In a robot's waist, a motor beside the axis turns the hollow input of a reducer. This part takes the drive from the motor's pinion. Datum: the input's end face, Z away from the reducer.

- Pinion: module 2, 22 teeth, 20° pressure angle, axis 88 mm away, toothed from Z −2 to Z 16 mm. The ratio must be 3:1.
- Reducer input: 75.96 mm outside, 52 mm bore, six M5 threads 14 mm deep on a 64 mm circle.
- A fixed 45 mm tube passes through the middle.
- The housing begins at Z 20 mm.
- Peak torque 27 N·m, up to 900 rpm, both ways, in grease.
- Play must stay small for life, since it shows at the robot's tool.
- Yearly need: 400.

A ratio of 3:1 from 22 teeth gives 66, and module 2 then fits the 88 mm centre distance exactly.

At 27 N·m the teeth carry 27 / 0.066 = 410 N. Over a 16 mm face that is only about 30 MPa of bending. Wear matters more, because it would add to the play. The gear is therefore hobbed in 16MnCr5 and case-hardened, with 0.1 mm taken off the teeth for running clearance.

A ground recess, 76 mm across and 2 mm deep, drops over the input and centres the gear, so the six M5 screws only clamp. Their heads sink 5.5 mm, below the face, and the gear ends at Z 14, 6 mm under the housing. The 52 mm bore continues that of the input and leaves 3.5 mm round the fixed tube.

The model, in build123d:

```python
"""Centre gear. Z = 0 is its face towards the reducer, which lies at Z -2 from the input's end face."""

import math
from dataclasses import dataclass
from build123d import *

def circle_of(count, pcd, start=0.0, centre=(0, 0)):
    """Evenly spaced points on a pitch circle."""
    angles = [math.radians(start + 360 * k / count) for k in range(count)]
    return [(centre[0] + pcd / 2 * math.cos(a), centre[1] + pcd / 2 * math.sin(a)) for a in angles]


LEAD = 0.5  # lead-in chamfer
RING_LEAD = 2
RING_LEAD_ANGLE = 30
RING_FLARE = RING_LEAD * math.tan(math.radians(RING_LEAD_ANGLE))
CLEAR = {3: 3.4, 4: 4.5, 5: 5.5, 6: 6.6, 8: 9.0, 10: 11.0, 12: 13.5, 16: 18.0}
WAIST_INPUT, GEAR_PILOT = (52, 76, 86), 2  # bore, outside, height; depth of the gear's recess
MODULE = 2
GEAR_TEETH = 66
BACKLASH = 0.1
GEAR_W = 16
GEAR_SCREWS = circle_of(6, 64)
SIDES = {"+X": Vector(1, 0, 0), "-X": Vector(-1, 0, 0), "+Y": Vector(0, 1, 0), "-Y": Vector(0, -1, 0), "+Z": Vector(0, 0, 1), "-Z": Vector(0, 0, -1)}


def spot(side, level, point):
    """The point on a face: level along the side's axis, and the two other coordinates in their order."""
    coordinates = list(point)
    coordinates.insert("XYZ".index(side[1]), level)
    return Vector(*coordinates)


def on(side, level, point=(0, 0)):
    """A place on a face, with its Z pointing out to that side."""
    return Plane(spot(side, level, point), x_dir=(0, 1, 0) if side[1] == "X" else (1, 0, 0), z_dir=SIDES[side]).location


def turned(profile):
    """A profile of (radius, height) revolved about Z."""
    with BuildPart() as part:
        with BuildSketch(Plane.XZ):
            Polygon(*profile, align=None)
        revolve(axis=Axis.Z)
    return part.part


def sleeve(bore, outside, low, high):
    return turned([(bore / 2, low), (outside / 2, low), (outside / 2, high), (bore / 2, high)])


def laid_on(face, axis, level):
    """A flat shape moved to a level along an axis; its two coordinates are the other two in their order."""
    plane = {"X": Plane.YZ.offset(level), "Y": Plane.XZ.offset(-level), "Z": Plane.XY.offset(level)}[axis]
    return plane * face


def prism(face, axis, low, high):
    return Solid.extrude(laid_on(face, axis, low), SIDES["+" + axis] * (high - low))


@dataclass
class Feature:
    name: str
    side: str
    level: float
    points: list

    def solids(self):
        cutter = turned(self.profile())
        return [on(self.side, self.level, p) * cutter for p in self.points]


@dataclass
class Drilled(Feature):
    """A drilled hole; sink is a counterbore's diameter and depth."""
    d: float
    depth: float
    sink: tuple = ()
    reamed: bool = False
    flat: bool = False

    def profile(self):
        r = self.d / 2
        mouth = [(r, -self.sink[1]), (self.sink[0] / 2, -self.sink[1]), (self.sink[0] / 2, 0.2)] if self.sink else [(r, 0.2)]
        return [(0, -self.depth - 0.36 * r * (not self.flat)), (r, -self.depth), *mouth, (0, 0.2)]


def machine(features, at=Pos()):
    """Cuts features out of the part that is being built; at is the frame of those that lie aslant."""
    for feature in features:
        add([at * solid for solid in feature.solids()], mode=Mode.SUBTRACT)


@dataclass
class Round:
    outside: list
    bore: list = ()
    holes: list = ()
    grooves: list = ()  # (root diameter, from, to)
    edge: float = LEAD
    rings: bool = False  # an O-ring enters each end of the bore

    def line(self, steps, way):
        """The steps as points of (radius, height), with every outside corner chamfered."""
        points, c = [], self.edge
        for k, (d, low, high) in enumerate(steps):
            r = d / 2
            proud = lambda other: r > 0 and (other is None or way * (d - other[0]) > 2.5 * c)
            points += [(r - way * c, low), (r, low + c)] if proud(steps[k - 1] if k else None) else [(r, low)]
            points += [(r, high - c), (r - way * c, high)] if proud(steps[k + 1] if k + 1 < len(steps) else None) else [(r, high)]
        if self.rings and way < 0:
            (first, low, _), (last, _, high) = steps[0], steps[-1]
            points = [(first / 2 + RING_FLARE, low), (first / 2, low + RING_LEAD), *points[2:-2], (last / 2, high - RING_LEAD), (last / 2 + RING_FLARE, high)]
        return points

    def lines(self):
        return self.line(self.outside, 1), self.line(self.bore or [(0, self.outside[0][1], self.outside[-1][2])], -1)

    def part(self):
        outer, inner = self.lines()
        with BuildPart() as piece:
            add(turned(outer + inner[::-1]))
            for root, low, high in self.grooves:
                add(sleeve(root, root + 20, low, high), mode=Mode.SUBTRACT)
            machine(self.holes)
        return piece.part


CENTRE_GEAR = Round(
    outside=[(MODULE * (GEAR_TEETH + 2), 0, GEAR_W)],
    bore=[(WAIST_INPUT[1], 0, GEAR_PILOT), (WAIST_INPUT[0], GEAR_PILOT, GEAR_W)],
    holes=[Drilled("screw holes", "+Z", GEAR_W, GEAR_SCREWS, CLEAR[5], GEAR_W + 1, sink=(9, 5.5))])


def tooth_gap(teeth):
    """The room between two involute teeth, centred on X."""
    pitch, pressure = MODULE * teeth / 2, math.radians(20)
    base, root, tip = pitch * math.cos(pressure), pitch - 1.25 * MODULE, pitch + MODULE + 0.5
    involute = lambda angle: math.tan(angle) - angle
    half = lambda r: math.pi / (2 * teeth) + BACKLASH / (2 * pitch) - involute(pressure) + involute(math.acos(min(base / r, 1)))
    start = max(base, root)
    flank = [(r * math.cos(half(r)), r * math.sin(half(r))) for r in (start + (tip - start) * k / 5 for k in range(6))]
    foot = (root * math.cos(half(start)), root * math.sin(half(start)))
    with BuildSketch() as gap:
        with BuildLine():
            Spline(*flank)
            Polyline(flank[-1], (tip + 1, 0))
            Polyline(*([flank[0]] if start > root else []), foot, (root, 0))
            mirror(about=Plane.XZ)
        make_face()
    return gap.sketch.face()


blank = CENTRE_GEAR
gap = tooth_gap(GEAR_TEETH)
teeth = GEAR_TEETH
width = GEAR_W
first = 0.5

with BuildPart() as wheel:
    add(blank.part())
    cutter = prism(gap, "Z", -1, width + 1)
    add([Rot(0, 0, 360 * (k + first) / teeth) * cutter for k in range(teeth)], mode=Mode.SUBTRACT)

result = wheel.part
```
